The carriage joins guide, motor and load in a linear motor stage, 500 a year. x runs from its middle, y from the centreline, z from the bed. Four guide blocks, 40 × 20 mm, meet it at z 59, x ±56, y ±15.5, with M3 threads 16 × 15 mm apart. The motor core's back lies at z 41, held by M4 screws at x −51, −10 and 31; it pulls down 680 N and sheds 60 W. Below z 55.5 the base's shelves and rails leave 22 mm between them. A fixed cover, 60 mm wide, fills z 74 to 77.5, with 8 mm ribs down to z 70 at y ±16. The table sits at z 81 on M4 screws at y ±37.5, five a side at 40 mm pitch. The bumpers, at z 50, give 7.4 kN. Above z 60.5 the end plates' heads, 60 mm wide, stand 15.5 mm behind the bumpers' faces. A 5.5 mm lead leaves the sensor side, toward −y, at x 35, and an M8 socket sits opposite at x 73.8. The sensor side also carries the encoder's readhead block, on M3 screws at x −4.5 and 8.5, z 65, and two sensor flags, on M3 screws at x ±88, z 64.7 and 70.5.

The load must get round a fixed cover, and the heat must get out through the same piece. I mill it from 6061-T6 bar, which conducts well and holds the guide faces true.

A 12.5 mm deck passes under the cover and rises outside it as two ledges 9 mm wide, just enough round the M4 threads. Two grooves, 11 mm wide, clear the cover's ribs. A keel 20 mm wide reaches down between the shelves to the core's back, takes its heat and meets the bumpers. Between the blocks it narrows to 10.5 mm: it touches the blocks on one side as their datum and stays 0.5 mm clear on the other.

The deck is 168 mm long under the cover and the ledges 192 mm. Both leads come up through the keel and are laid in open ducts 6.5 mm wide. Cross-drilled grease ways open over the rail at an end of each block.

The part in CadQuery (millimetres):

```python
"""Carriage. x = 0 is its middle; heights are those above the base's underside."""

import math
import cadquery as cq

BASE_W = 84
FLOOR_Z = 8
EDGE = 0.5
M4_BORE = 8
COVER_SCREW_Y = 16
CAR_L, DECK_Z, DECK_TOP, LOAD_Z, LEDGE_W = 192, 59, 71.5, 81, 9
LOAD_PITCH, LOAD_COUNT, LOAD_Y, LOAD_DEPTH = 40, 5, 37.5, 8
LOAD_DOWEL_X, LOAD_DOWEL_D = 16, 4  # ISO 2338 4 mm dowels in H7
SPARE_M3, SPARE_M4 = ((54, 71), (82, 63.5)), (62, 63)  # for the user's cable chain bracket
SIDE_DEPTH = 6
DECK_L, RECESS_Y, CORNER_R = 168, 31, 3.5  # under the cover the deck is shorter than the ledges, and passes round the end plates' heads
GROOVE_W, GROOVE_Z = 11, 68  # grooves for the cover's ribs
KEEL_W, NECK_L = 20, 47  # rib that carries the coil unit and meets the bumpers, with a neck between each pair of guide blocks
LEAD_HOLE = 6
LEAD_X = 35
LEAD_Z = 65
LEAD_R = 17
DUCT_W, DUCT_Z, DUCT_Y, DROP_X = 6.5, 60.5, 28, (58, 76.5)  # way of the coil unit's leads through keel and deck
SIGNAL_X = 73.8
SOCKET_M = 8
SOCKET_DEPTH = 8  # tapped past the socket's tip, so that its hexagon seats; the core hole runs on into the duct
GROMMET_SEAT = 8.5
EARTH_X = 77
EARTH_Y = -9
EARTH_Z = 65.5
GREASE_Z, GREASE_D, GREASE_X, FEED_X = 63, 2.5, 19, 20.5  # each port and its feed, from the middle of their guide block
RAIL_Y = 15.5
BLOCK = (39.9, 20, 8)
BLOCK_PITCH = (16, 15)
BLOCK_X, BLOCK_SEAT_Z, M3_BORE = 56, 64.5, 6
GUIDE_FLOAT = 0.5
TRACK_T = 4
MAGNET = (8, 30, 4)
FOIL_T = 0.2
AIR_GAP = 0.8
COIL_X = -10  # the core's middle, from that of the carriage
TOOTH_H = 15
YOKE_H = 9
CORE_H = TOOTH_H + YOKE_H
CORE_Z = FLOOR_Z + TRACK_T + MAGNET[2] + FOIL_T + AIR_GAP
KEEL_Z = CORE_Z + CORE_H
KEY_X = (-41, 0, 41)
KEY_STEM = 7
KEY_PROUD = 1.5
KEY_PLAY = 0.1
KEY_SLOT = (KEY_STEM + 2 * KEY_PLAY, KEY_PROUD + EDGE)
COIL_SEAT_Z = 62
HOLDER_X = 2
HOLDER_SCREW_X = 6.5
HOLDER_SCREW_Z = 65
FLAG_X = 88
FLAG_SCREW_Z = (70.5, 64.7)
SIDES = (-1, 1)
PITCH = {3: 0.5, 4: 0.7, 6: 1, 8: 1}  # M8 is fine
CLEAR = {3: 3.4, 4: 4.5}


def row(pitch, count):
    return [(k - (count - 1) / 2) * pitch for k in range(count)]


def facing(at, normal):
    """The place of a hole's mouth or of a screw's head, with its z out of the face."""
    return cq.Plane(at, (1, 0, 0), normal).location


def level(z):
    """A horizontal workplane at height z."""
    return cq.Workplane("XY", origin=(0, 0, z))


def placed(tool, places):
    """A copy of the tool at each point or location."""
    return cq.Workplane("XY").pushPoints(places).eachpoint(lambda loc: tool.val().moved(loc), True)


def drilled(d, depth):
    """A blind hole down from z = 0, with the drill's point."""
    point = d / 2 / math.tan(math.radians(59))
    return (
        cq.Workplane("XZ")
        .polyline([(0, 0), (0, -depth - point), (d / 2, -depth), (d / 2, 0)])
        .close()
        .revolve(360, (0, 0, 0), (0, 1, 0))
    )


def tap_drill_depth(m, depth):
    return depth + 2 * PITCH[m]


def tapped(m, depth):
    """A blind metric thread down from z = 0, over its core hole."""
    core = drilled(m - PITCH[m], tap_drill_depth(m, depth))
    return cq.Workplane("XY").circle(m / 2).extrude(-depth).union(core)


LOAD_HOLES = [(x, s * LOAD_Y) for s in SIDES for x in row(LOAD_PITCH, LOAD_COUNT)]
LOAD_DOWELS = [(s * LOAD_DOWEL_X, s * LOAD_Y) for s in SIDES]
BLOCKS = [(e * BLOCK_X, s) for s in SIDES for e in SIDES]
BLOCK_HOLES = [(e * BLOCK_PITCH[0] / 2, s * BLOCK_PITCH[1] / 2) for e in SIDES for s in SIDES]
BLOCK_SCREWS = [(x + u, s * RAIL_Y + v) for x, s in BLOCKS for u, v in BLOCK_HOLES]
NECK_Y = {s: RAIL_Y - BLOCK[1] / 2 - GUIDE_FLOAT * (s > 0) for s in SIDES}
GREASE_PORTS, GREASE_FEEDS = ([(x - s * math.copysign(reach, x), s) for x, s in BLOCKS] for reach in (GREASE_X, FEED_X))
COIL_SCREWS = [(COIL_X + x, 0) for x in KEY_X]
FLAG_SCREWS = [(e * FLAG_X, z) for e in SIDES for z in FLAG_SCREW_Z]
HOLDER_SCREWS = [(HOLDER_X + e * HOLDER_SCREW_X, HOLDER_SCREW_Z) for e in SIDES]
SIDE_M3 = [*FLAG_SCREWS, *HOLDER_SCREWS, *[(e * x, z) for e in SIDES for x, z in SPARE_M3]]
SIDE_M4 = [(e * SPARE_M4[0], SPARE_M4[1]) for e in SIDES]
GREASE_THREAD = 7


def carriage_section():
    wall, ledge = BASE_W / 2, BASE_W / 2 - LEDGE_W
    half = [(KEEL_W / 2, KEEL_Z), (KEEL_W / 2, DECK_Z), (wall, DECK_Z), (wall, LOAD_Z), (ledge, LOAD_Z), (ledge, DECK_TOP)]
    return half + [(-y, z) for y, z in reversed(half)]


wall = BASE_W / 2
carriage = (
    cq.Workplane("YZ")
    .polyline(carriage_section())
    .close()
    .extrude(CAR_L / 2, both=True)
    .edges(">Z")
    .chamfer(EDGE)
)

end_recesses = (
    level(KEEL_Z)
    .pushPoints([(e * CAR_L / 2, 0) for e in SIDES])
    .rect(CAR_L - DECK_L, 2 * RECESS_Y)
    .extrude(DECK_TOP - KEEL_Z)
    .edges("|Z")
    .fillet(CORNER_R)
)
necks = (
    level(KEEL_Z)
    .pushPoints([(x, s * (NECK_Y[s] + KEEL_W / 2)) for x, s in BLOCKS])
    .rect(NECK_L, KEEL_W)
    .extrude(DECK_Z - KEEL_Z)
    .edges("|Z")
    .fillet(CORNER_R)
)
grooves = (
    level(GROOVE_Z)
    .pushPoints([(0, s * COVER_SCREW_Y) for s in SIDES])
    .rect(CAR_L, GROOVE_W)
    .extrude(DECK_TOP - GROOVE_Z)
)
carriage = carriage.cut(end_recesses).cut(necks).cut(grooves)

carriage = (
    carriage
    .cut(placed(tapped(4, LOAD_DEPTH), [(x, y, LOAD_Z) for x, y in LOAD_HOLES]))
    .cut(placed(drilled(LOAD_DOWEL_D, LOAD_DEPTH), [(x, y, LOAD_Z) for x, y in LOAD_DOWELS]))
    .copyWorkplane(level(DECK_TOP))
    .pushPoints(BLOCK_SCREWS)
    .cboreHole(CLEAR[3], M3_BORE, DECK_TOP - BLOCK_SEAT_Z, DECK_TOP - DECK_Z)
    .pushPoints(COIL_SCREWS)
    .cboreHole(CLEAR[4], M4_BORE, DECK_TOP - COIL_SEAT_Z, DECK_TOP - KEEL_Z)
)
key_slots = level(KEEL_Z).pushPoints(COIL_SCREWS).rect(KEY_SLOT[0], KEEL_W).extrude(KEY_SLOT[1])
carriage = carriage.cut(key_slots)

# the leads rise through the keel and turn in the deck: the motor lead to the sensor side, the signal lead to its socket
half_duct = DUCT_W / 2
motor_duct = (
    level(DUCT_Z)
    .moveTo(LEAD_X - half_duct, -DUCT_Y)
    .lineTo(LEAD_X - half_duct, -LEAD_R)
    .tangentArcPoint((LEAD_X + LEAD_R, half_duct), relative=False)
    .lineTo(DROP_X[0], half_duct)
    .tangentArcPoint((DROP_X[0], -half_duct), relative=False)
    .lineTo(LEAD_X + LEAD_R, -half_duct)
    .tangentArcPoint((LEAD_X + half_duct, -LEAD_R), relative=False)
    .lineTo(LEAD_X + half_duct, -DUCT_Y)
    .tangentArcPoint((LEAD_X - half_duct, -DUCT_Y), relative=False)
    .close()
    .extrude(DECK_TOP - DUCT_Z)
)
grommet_seat = (
    level(DUCT_Z)
    .center(LEAD_X, -(DUCT_Y + LEAD_R) / 2)
    .slot2D(DUCT_Y - LEAD_R + GROMMET_SEAT, GROMMET_SEAT, 90)
    .extrude(DECK_TOP - DUCT_Z)
)
signal_duct = (
    level(DUCT_Z)
    .center(SIGNAL_X, DUCT_Y / 2)
    .slot2D(DUCT_Y + DUCT_W, DUCT_W, 90)
    .extrude(DECK_TOP - DUCT_Z)
)
drop = (
    level(KEEL_Z)
    .center(sum(DROP_X) / 2, 0)
    .slot2D(DROP_X[1] - DROP_X[0] + DUCT_W, DUCT_W)
    .extrude(DECK_TOP - KEEL_Z)
)
earth_duct = (
    level(EARTH_Z)
    .center(EARTH_X, EARTH_Y / 2)
    .slot2D(-EARTH_Y + DUCT_W, DUCT_W, 90)
    .extrude(DECK_TOP - EARTH_Z)
)
earth_hole = level(EARTH_Z).center(EARTH_X, EARTH_Y).circle(3 / 2).extrude(DECK_Z - EARTH_Z)
carriage = (
    carriage
    .cut(motor_duct)
    .cut(grommet_seat)
    .cut(signal_duct)
    .cut(drop)
    .cut(earth_duct)
    .cut(earth_hole)
)

lead_hole = cq.Workplane("XY").circle(LEAD_HOLE / 2).extrude(DUCT_Y - wall)
socket_thread = cq.Workplane("XY").circle(SOCKET_M / 2).extrude(-SOCKET_DEPTH)
socket_core = drilled(SOCKET_M - PITCH[SOCKET_M], wall - DUCT_Y)
socket = [facing((SIGNAL_X, wall, LEAD_Z), (0, 1, 0))]
carriage = (
    carriage
    .cut(placed(lead_hole, [facing((LEAD_X, -wall, LEAD_Z), (0, -1, 0))]))
    .cut(placed(socket_thread, socket))
    .cut(placed(socket_core, socket))
)

# grease ways that open over the rail at an end of each block
ports = [facing((x, s * wall, GREASE_Z), (0, s, 0)) for x, s in GREASE_PORTS]
feeds = [facing((x, s * RAIL_Y, DECK_Z), (0, 0, -1)) for x, s in GREASE_FEEDS]
carriage = (
    carriage
    .cut(placed(tapped(4, GREASE_THREAD), ports))
    .cut(placed(drilled(GREASE_D, wall - RAIL_Y), ports))
    .cut(placed(drilled(GREASE_D, GREASE_Z - DECK_Z), feeds))
)

carriage = (
    carriage
    .cut(placed(tapped(3, SIDE_DEPTH), [facing((x, -wall, z), (0, -1, 0)) for x, z in SIDE_M3]))
    .cut(placed(tapped(4, GREASE_THREAD), [facing((x, -wall, z), (0, -1, 0)) for x, z in SIDE_M4]))
)

result = carriage
```
